This floor of a robot gripper's body carries the contents and a 135 N load below. Datum: underside centre, z up.

Housing bore: 92x106 mm to z 8.6, then a 30° ramp in to 90x104 at z 10.3, and on to a shoulder at z 14. Lower corners are R9, but R5 at +x+y; upper ones R8. Twelve M2.5 screws enter at z 4.3: x ±10; y ±14.5, ±34.5.

Below: M4 screws at (±14, ±16.5), 3 mm dowel at (14, -9), two air channels at (-7.5, ±9).

Above, all M3: valves at x -29, y ±15 (release) and ±40 (unloading), ports central and 6 mm inward, screws 10 mm either side; pump bracket at (11/35, ±41), with screw heads beneath at (11/35, ±10); board posts at (-3, ±40), (-37, ±26).

Each channel links cups, vacuum sensor hose, release valve, 6x6 mm check cartridge, pump hose and unloading valve. M5 hose barbs on top: sensors (-7.5, ±9), pump suction (-29, ±26), exhaust (-29, 0). Exhaust and vent face down, through G1/8 sintered plugs at (-29, 0) and (23, 28). IP54. 600 yearly.

The part is both structure and air manifold, so it is milled to 14 mm from 6061-T6 and anodised. Drilling the air ways inside saves the hoses between valves.

Four 5 mm galleries run at z 4.4 and are closed by M6 plugs. Two go along x at y ±9, from the cups to the release valves. Two go along y at x -29, from the check cartridges to pump and unloading valves. These end 2 mm short of the first two.

The lower flange is 8.4 mm high with 0.1 mm of play a side, and takes the side screws. Above it the part steps in by 1 mm and has an O-ring groove 2.6 mm wide and 1.5 mm deep. The seal thus lies inside the screw holes and passes them freely during assembly. The flange copies the R5 corner, so the housing fits one way only.

The M4 holes from below stop about 2 mm short of the top, which keeps them tight. Pockets 3.5 mm deep take the pump's screw heads.

CAD program (CadQuery, mm):

```python
"""Base."""

import math
import cadquery as cq


class Thread:
    def __init__(self, d, pitch, core):
        self.d, self.pitch, self.core = d, pitch, core


M25 = Thread(2.5, 0.45, 2.05)
M3 = Thread(3, 0.5, 2.5)
M4 = Thread(4, 0.7, 3.3)
M5 = Thread(5, 0.8, 4.2)
M6 = Thread(6, 1, 5)
G18 = Thread(9.73, 0.907, 8.8)  # G1/8, ISO 228
DRILL_POINT = 118
LEAD_IN = 0.4
TAP_LEAD, TAP_ROOM = 2, 1.5  # in pitches: the lead of a bottoming tap beyond the full thread, and the hole under its tip
BLOCK_SCREW_X, BLOCK_SCREW_Y = 14, 16.5
DOWEL_AT = (14, -9)
DOWEL_D = 3
DOWEL_L = 14
DOWEL_SEAT = 9
RISER_X = -7.5
RISER_Y = 9
BODY_X = 97
BODY_Y = 111
SIDE_Z = 4.3
SIDE_PAIR = 20
SIDE_PAIR_Y = 24.5
BASE_T = 14
FLANGE_H = 8.4
BASE_PLAY = 0.1
REBATE_WALL = 3.5
REBATE_R = 8
SKIRT_WALL = 2.5
KEY_CORNER_R = 5  # one corner of flange and skirt is fuller, so that the housing fits one way only
RAMP_W = REBATE_WALL - SKIRT_WALL
BASE_X, BASE_Y = BODY_X - 2 * (SKIRT_WALL + BASE_PLAY), BODY_Y - 2 * (SKIRT_WALL + BASE_PLAY)
GROOVE_W = 2.6
GROOVE_DEPTH = 1.5
GROOVE_Z = 10.1
GALLERY_Z, PLUG_L, SINTER_L = 4.4, 6, 4.5
CHECK_SEAT_D = 6
CHECK_L = 6
VALVE_X, VALVE_PORT_Y, VALVE_PITCH, VALVE_SCREW_X = -29, 6, 25, 10
RELEASE_Y = RISER_Y + VALVE_PORT_Y
UNLOAD_Y = RELEASE_Y + VALVE_PITCH
VALVE_SHIFT = 1.5
VALVE_GAP_Y = RELEASE_Y + VALVE_PITCH / 2 - VALVE_SHIFT
VALVE_PORT_D = 2.5
PUMP_X = 23
PUMP_SCREW_X = 12
PUMP_SCREW_Y = 10
BRACKET_SCREW_Y = 41
VENT_Y = 28
HEAD_POCKET_D, HEAD_POCKET_H = 7, 3.5  # in the base, for the heads of the pump's screws
BOARD_X = -20
STANDOFF_X = 17
STANDOFF_Y = 40
UP, DOWN = (0, 0, 1), (0, 0, -1)
SIDES = (1, -1)  # in the body, channel A (cups 2 and 4) lies at +y, channel B (cups 1, 3 and 5) at -y


def corners(x, y, about=0):
    return [(about + x, y), (about - x, y), (about - x, -y), (about + x, -y)]


def side_points(width, length):
    """The twelve side screws on the faces of a box: (point, direction inward)."""
    pair = [s * SIDE_PAIR / 2 for s in SIDES]
    narrow = [((x, s * length / 2, SIDE_Z), (0, -s, 0)) for s in SIDES for x in pair]
    wide = [((s * width / 2, t * SIDE_PAIR_Y + y, SIDE_Z), (-s, 0, 0)) for s in SIDES for t in SIDES for y in pair]
    return narrow + wide


BLOCK_SCREWS = corners(BLOCK_SCREW_X, BLOCK_SCREW_Y)
PUMP_SCREWS = corners(PUMP_SCREW_X, PUMP_SCREW_Y, PUMP_X)
BRACKET_SCREWS = corners(PUMP_SCREW_X, BRACKET_SCREW_Y, PUMP_X)
BOARD_HOLES = [(x, s * y) for s in SIDES for x, y in ((STANDOFF_X, STANDOFF_Y), (-STANDOFF_X, VALVE_GAP_Y))]
STANDOFFS = [(BOARD_X + x, y) for x, y in BOARD_HOLES]
VALVE_SCREWS = corners(VALVE_SCREW_X, RELEASE_Y, VALVE_X) + corners(VALVE_SCREW_X, UNLOAD_Y, VALVE_X)
RISERS = [(RISER_X, s * RISER_Y) for s in SIDES]
CHECK_VALVES = [(VALVE_X, s * RELEASE_Y) for s in SIDES]
SUCTION_PORTS = [(VALVE_X, s * VALVE_GAP_Y) for s in SIDES]
EXHAUST_AT, VENT_AT = (VALVE_X, 0), (PUMP_X, VENT_Y)


def point_length(d):
    return d / 2 / math.tan(math.radians(DRILL_POINT / 2))


def drilling(at, along, d, depth, thread=None, thread_depth=0, sink=0, flat=False):
    """The solid that a hole removes, revolved from its half section."""
    mouth = thread.d / 2 if thread else d / 2
    section = [(0, 0)]
    if sink:
        section.append((sink / 2, 0))
    section.append((mouth, max(sink / 2 - mouth, 0)))
    if thread:
        section += [(mouth, thread_depth), (d / 2, thread_depth)]
    section += [(d / 2, depth), (0, depth if flat else depth + point_length(d))]
    tool = cq.Workplane("XZ").polyline(section).close().revolve(360, (0, 0), (0, 1))
    return tool.val().moved(cq.Plane(origin=at, normal=along).location)


def tapped(at, along, thread, full_thread, depth=None, flat=False):
    tip = round(full_thread + TAP_LEAD * thread.pitch, 1)
    depth = depth or math.ceil(10 * (tip + TAP_ROOM * thread.pitch)) / 10
    return drilling(at, along, thread.core, depth, thread, tip, thread.d + LEAD_IN, flat)


GALLERIES = [  # from the risers to the release valves, and from the check valves to the pump's barbs and the unloading valves
    *[tapped((-BASE_X / 2, s * RISER_Y, GALLERY_Z), (1, 0, 0), M6, PLUG_L + 1, BASE_X / 2 + RISER_X) for s in SIDES],
    *[tapped((VALVE_X, s * BASE_Y / 2, GALLERY_Z), (0, -s, 0), M6, PLUG_L + 1, BASE_Y / 2 - RELEASE_Y) for s in SIDES],
]
BASE_SIDE_HOLES = [tapped(at, along, M25, 6) for at, along in side_points(BASE_X, BASE_Y)]
CHECK_SEATS = [drilling((x, y, BASE_T), DOWN, CHECK_SEAT_D, CHECK_L, sink=CHECK_SEAT_D + 2 * LEAD_IN, flat=True) for x, y in CHECK_VALVES]
BASE_TOP_HOLES = [
    *[tapped((x, y, BASE_T), DOWN, M3, 6.5) for x, y in BRACKET_SCREWS + STANDOFFS],
    *[tapped((x, y, BASE_T), DOWN, M3, 5) for x, y in VALVE_SCREWS],
    *[drilling((x, y, BASE_T), DOWN, HEAD_POCKET_D, HEAD_POCKET_H, flat=True) for x, y in PUMP_SCREWS],
    *[tapped((x, y, BASE_T), DOWN, M5, 6, BASE_T) for x, y in RISERS + [EXHAUST_AT]],
    *[tapped((x, y, BASE_T), DOWN, M5, 5, BASE_T - GALLERY_Z) for x, y in SUCTION_PORTS],
    *[drilling((x, y, BASE_T), DOWN, M4.core, BASE_T - GALLERY_Z) for x, y in CHECK_VALVES],
    *[drilling((VALVE_X, s * (y - VALVE_PORT_Y), BASE_T), DOWN, VALVE_PORT_D, BASE_T - GALLERY_Z) for s in SIDES for y in (RELEASE_Y, UNLOAD_Y)],
]
BASE_BOTTOM_HOLES = [
    *[tapped((x, y, 0), UP, M4, 8.5) for x, y in BLOCK_SCREWS],
    *[tapped((x, y, 0), UP, G18, SINTER_L + 1, flat=True) for x, y in (EXHAUST_AT, VENT_AT)],
    drilling((*VENT_AT, 0), UP, M5.core, BASE_T + 1),
    drilling((*DOWEL_AT, 0), UP, DOWEL_D + 0.3, DOWEL_L - DOWEL_SEAT + 1, sink=DOWEL_D + 1),
]


def rebate_block(height, inset=0, z=0):
    return (
        cq.Workplane("XY", origin=(0, 0, z))
        .rect(BODY_X - 2 * (REBATE_WALL + inset), BODY_Y - 2 * (REBATE_WALL + inset))
        .extrude(height)
        .edges("|Z")
        .fillet(REBATE_R - inset)
    )


# the flange fits the inside of the housing's skirt, with the key corner at +x +y
flange = (
    cq.Workplane("XY")
    .box(BASE_X, BASE_Y, FLANGE_H, centered=(True, True, False))
    .edges(">X and >Y")
    .fillet(KEY_CORNER_R - BASE_PLAY)
    .edges("|Z and (<X or <Y)")
    .fillet(REBATE_R + RAMP_W - BASE_PLAY)
)
groove = rebate_block(GROOVE_W, z=GROOVE_Z).cut(rebate_block(GROOVE_W, BASE_PLAY + GROOVE_DEPTH, GROOVE_Z))

base = rebate_block(BASE_T, BASE_PLAY).faces(">Z").edges().chamfer(LEAD_IN).cut(groove).union(flange)
for hole in GALLERIES + BASE_SIDE_HOLES + CHECK_SEATS + BASE_TOP_HOLES + BASE_BOTTOM_HOLES:
    base = base.cut(hole)

result = base
```
